Please design the panel that closes the rear of a robot arm's base and carries its electrical connections. Coordinates are seen from behind: x from the centreline, height from the arm's foot.

The base has a window 92 wide and 140 high, centred at (0, 101), in a flat face. Six M4 threads surround it at x ±51.5 and heights 31, 101 and 171. A rubber gasket goes between.

Outside sit two flange sockets. Power is M40 at (−20, 58), with four M3 screws on a 40 square. Encoder is M28 at (26, 58), with four M3 on a 28 square. Inside are a board on four press-in standoffs for 4.2 mm holes, 78 × 50 apart about (0, 132); a battery with two M3 screws at (±34, 88); and an M4 earth screw at (26, 36).

Plugs are mated by hand. Dry workshop air, 100 a year.

Everything here hangs on small screws, so thread depth decides the plate. In 4 mm of S235 an M3 thread has 4 / 0.5 = 8 turns, and no nuts are needed behind the panel, where nobody could hold them once it is on the base.

The plate is 114 × 160 mm with 5 mm corners. It overlaps the window by 11 mm at the sides and 10 mm above and below, which gives the gasket a full border.

The laser cuts the outline, the two socket holes of 41 and 29 mm and the six 4.5 mm fixing holes. The different socket holes also stop a fitter from swapping the sockets. Ten M3 holes and one M4 are then drilled and tapped, and four 4.2 mm holes are drilled for the standoffs. The earth screw has its own thread in the steel and holds nothing else. Powder coat protects the outside.

The part in build123d (millimetres):

```python
"""Socket plate."""

import math
from collections import namedtuple
from functools import cache
from build123d import *

DRAFT = 1.5
LEAD_IN = 0.5
PITCH = {3: 0.5, 4: 0.7, 5: 0.8, 6: 1, 8: 1.25, 10: 1.5, 16: 2}
CLEAR = {3: 3.4, 4: 4.5, 5: 5.5, 6: 6.6, 8: 9, 10: 11}


def grid(across, along, about=(0, 0)):
    """The corners of a rectangle; two points where one side is 0."""
    return sorted({(about[0] + i * across / 2, about[1] + j * along / 2) for i in (-1, 1) for j in (-1, 1)})


WINDOW_Z = 101
SOCKET_PLATE, SOCKET_SCREWS = (114, 160, 4), grid(103, 140, (0, WINDOW_Z)) + grid(103, 0, (0, WINDOW_Z))
Connector = namedtuple("Connector", "at thread flange pitch cable")  # two shell sizes, so that neither plug fits the other's socket
POWER_CONNECTOR, ENCODER_CONNECTOR = Connector((-20, 58), 40, 50, 40, 14), Connector((26, 58), 28, 36, 28, 10)
CONNECTORS = {"Harness": POWER_CONNECTOR, "Encoder": ENCODER_CONNECTOR}
BOARD_Z = 132
BOARD_HOLES = grid(78, 50)
BATTERY_Z = 88
BATTERY_EARS = 68
EARTH = (26, 36)
Cut = namedtuple("Cut", "kind up at size top floor")
WAYS = {"+X": (1, 0, 0), "-X": (-1, 0, 0), "+Y": (0, 1, 0), "-Y": (0, -1, 0), "+Z": (0, 0, 1), "-Z": (0, 0, -1)}


def on(up, level, at=(0, 0), turn=0):
    """The place whose z points along up, at that level on its axis and at those coordinates on the two others."""
    point = list(at)
    point.insert("XYZ".index(up[1]), level)
    return Plane(point, (0, 0, 1) if up[1] == "X" else (1, 0, 0), WAYS[up]).location * Rot(0, 0, turn)


def broken(profile):
    """A turned outline (r, z), with each corner (r, z, c) broken by a chamfer c."""
    points = []
    for k, (r, z, *edge) in enumerate(profile):
        for other in (profile[k - 1], profile[(k + 1) % len(profile)]) if edge else ():
            share = edge[0] / math.dist((r, z), other[:2])
            points.append((r + (other[0] - r) * share, z + (other[1] - z) * share))
        if not edge:
            points.append((r, z))
    return points


def turned(profile):
    """An outline (r, z), revolved about z."""
    with BuildPart() as part:
        with BuildSketch(Plane.XZ):
            add(outline(broken(profile)))
        revolve(axis=Axis.Z)
    return part.part


def outline(points, radius=0):
    """A polygon with rounded corners."""
    area = sum(a[0] * b[1] - a[1] * b[0] for a, b in zip(points, [*points[1:], points[0]]))
    with BuildSketch() as sketch:
        Polygon(*(points if area > 0 else points[::-1]), align=None)
        if radius:
            fillet(sketch.vertices(), radius)
    return sketch.sketch


def oblong(width, height, radius, at=(0, 0)):
    with BuildSketch() as sketch:
        with Locations(at):
            RectangleRounded(width, height, radius)
    return sketch.sketch


def disc(diameter, at=(0, 0)):
    with BuildSketch() as sketch:
        with Locations(at):
            Circle(diameter / 2)
    return sketch.sketch


def drafted(sketch, start, end, edge=0, axis="Y", draft=DRAFT):
    """A sketch drawn along y or z from start to end, narrowing by the draft, with a radius on its far edge."""
    with BuildPart() as part:
        extrude(sketch, abs(end - start), taper=draft)
        if edge:
            fillet(part.faces().sort_by(Axis.Z)[-1].edges(), edge)
    solid = part.part.mirror(Plane.XY) if (end > start) == (axis == "Y") else part.part
    return solid.moved(on("-Y" if axis == "Y" else "+Z", start))


@cache
def cutter(kind, size, depth):
    """The room that one feature leaves, from z = 0 down."""
    if kind in ("face", "pocket"):
        return drafted(oblong(size[0], size[1], size[2] if kind == "pocket" else 1), -depth, 0, axis="Z", draft=0)
    if kind == "keyseat":
        with BuildSketch() as slot:
            SlotOverall(size[1], size[0], rotation=90)
        return drafted(slot.sketch, -depth, 0, axis="Z", draft=0)
    if kind == "spigot":
        r, far = size[0] / 2, size[1] / 2
        return turned([(r - LEAD_IN, 0), (far, 0), (far, -depth), (r, -depth), (r, -LEAD_IN)])
    if kind == "groove":
        return turned([(size[0] / 2, 0), (size[1] / 2 + LEAD_IN, 0), (size[1] / 2, -LEAD_IN), (size[1] / 2, -depth), (size[0] / 2, -depth)])
    r = size / 2
    if kind == "tap":
        core, end = r - PITCH[size] / 2, depth + 2 * PITCH[size]
        return turned([(0, 0), (r, 0), (r, -depth), (core, -depth), (core, -end), (0, -end - core * math.tan(math.radians(20)))])
    if kind == "sink":
        return turned([(0, 0), (r, 0), (0, -r)])
    if kind == "seat":
        return turned([(0, 0), (r + LEAD_IN, 0), (r, -LEAD_IN), (r, -depth), (0, -depth)])
    if kind == "dowel":
        return turned([
            (0, 0), (r, 0), (r, -depth), (r - 0.1, -depth), (r - 0.1, -depth - 1), (0, -depth - 1 - (r - 0.1) * math.tan(math.radians(20)))
        ])
    return turned([(0, 0), (r, 0), (r, -depth), (0, -depth)])


def machine(cuts):
    """Takes the features off the part being built.

    tap and dowel are blind; thread, drill and ream go through; a port is a thread in a profile's core; a seat is a bore that fits.
    """
    for cut in cuts:
        tool = cutter(cut.kind, cut.size, abs(cut.top - cut.floor))
        with Locations(*[on(cut.up, cut.top, at, 90 * (cut.up[1] == "X")) for at in cut.at]):
            add(tool, mode=Mode.SUBTRACT)


CONNECTOR_SCREWS = [at for connector in CONNECTORS.values() for at in grid(connector.pitch, connector.pitch, connector.at)]


def socket_plate_cuts():
    screws = CONNECTOR_SCREWS + grid(BATTERY_EARS, 0, (0, BATTERY_Z))
    standoffs = [(x, y + BOARD_Z) for x, y in BOARD_HOLES]
    return [
        Cut(kind, "+Z", at, size, SOCKET_PLATE[2], 0)
        for kind, at, size in (("thread", screws, 3), ("thread", [EARTH], 4), ("drill", standoffs, 4.2))
    ]


def socket_plate_flat():
    with BuildSketch() as sketch:
        add(oblong(*SOCKET_PLATE[:2], 5, (0, WINDOW_Z)))
        for connector in CONNECTORS.values():
            add(disc(connector.thread + 1, connector.at), mode=Mode.SUBTRACT)
        with Locations(*SOCKET_SCREWS):
            Circle(CLEAR[4] / 2, mode=Mode.SUBTRACT)
    return sketch.sketch


flat = socket_plate_flat()
thickness = SOCKET_PLATE[2]
cuts = socket_plate_cuts()

with BuildPart() as part:
    extrude(flat, thickness)
    machine(cuts)

result = part.part
```
